Between a shaker's drive and its removable tray sits a moving plate that stays in place when the tray is off. All of it orbits at 1.5 mm radius, up to 1,200 rpm, so every gram must be balanced.

Positions are from the drive bearing's axis.
- Drive: a 56 mm flange below, with four M3 threads at radius 23, on the x and y axes.
- Four guide cups at (±75, -85) and (±75, 75). Each clips into a 14 mm hole in 1.5 mm sheet and has an 18 mm flange on top.
- The posts under the cups may be some tenths of a millimetre out of place.
- Tray: four M4 screws at radius 48, on the same axes. The tray's underside is 4 mm above this part's underside.
- A fixed splash collar below, 80 mm across its top, must stay covered.

2,000 a year.

Low mass and a flat shape decide this one: aluminium 5052, laser cut from 1.5 mm sheet, the thickness that the cups' grooves need. Steel would weigh almost three times as much, and the counterweight would have to grow with it.

A full rectangle would carry metal that does nothing, so four round bays of 80 mm radius are cut from its sides and leave an arm to each cup. The bays stop 57 mm from the centre. There the plate still overlaps the 40 mm collar radius by 15.5 mm at the worst point of the orbit.

The arms end 9.5 mm from the cup centres, which leaves at least 2.5 mm of metal round each hole. At radius 48, 7.1 mm holes take clinched M4 standoffs, 4 mm high, which set the tray's height.

The drive screws are M3 in 4.8 mm holes, with 7 mm washers, 0.5 mm thick, because a 5.7 mm button head alone would not cover a hole that stands off centre. This play lets the plate find its place among the posts before the screws are tightened.

CAD program (OpenSCAD, mm):

```openscad
// Spider.

$fn = 96;

CARRIER_SCREW_R = 23;
POSTS = [for (y = [-85, 75], x = [-75, 75]) [x, y]];
CUP_D = 14;
SPIDER_T = 1.5;
SPIDER_TIP = 9.5;
SPIDER_WAIST = 57;
SPIDER_BAY = 80;
SPIDER_HOLE = 4.8;  // wide, so that the spider finds its place among the posts before its screws are tightened
TRAY_SCREW_R = 48;  // outside the collar's wall
TRAY_STANDOFF = [7.1, 4];

module polar(radius, n) {
    for (i = [0 : n - 1])
        rotate(i * 360 / n)
            translate([radius, 0])
                children();
}

module outline() {
    front_left = POSTS[0];
    back_right = POSTS[3];
    tip = [SPIDER_TIP, SPIDER_TIP];

    offset(r = SPIDER_TIP)
        offset(delta = -SPIDER_TIP)
            difference() {
                translate(front_left - tip)
                    square(back_right - front_left + 2 * tip);
                polar(SPIDER_WAIST + SPIDER_BAY, 4)
                    circle(SPIDER_BAY, $fn = 360);
            }
}

module spider() {
    linear_extrude(SPIDER_T)
        difference() {
            outline();
            for (post = POSTS)
                translate(post)
                    circle(d = CUP_D);
            polar(CARRIER_SCREW_R, 4)
                circle(d = SPIDER_HOLE);
            polar(TRAY_SCREW_R, 4)
                circle(d = TRAY_STANDOFF[0]);
        }
}

spider();
```
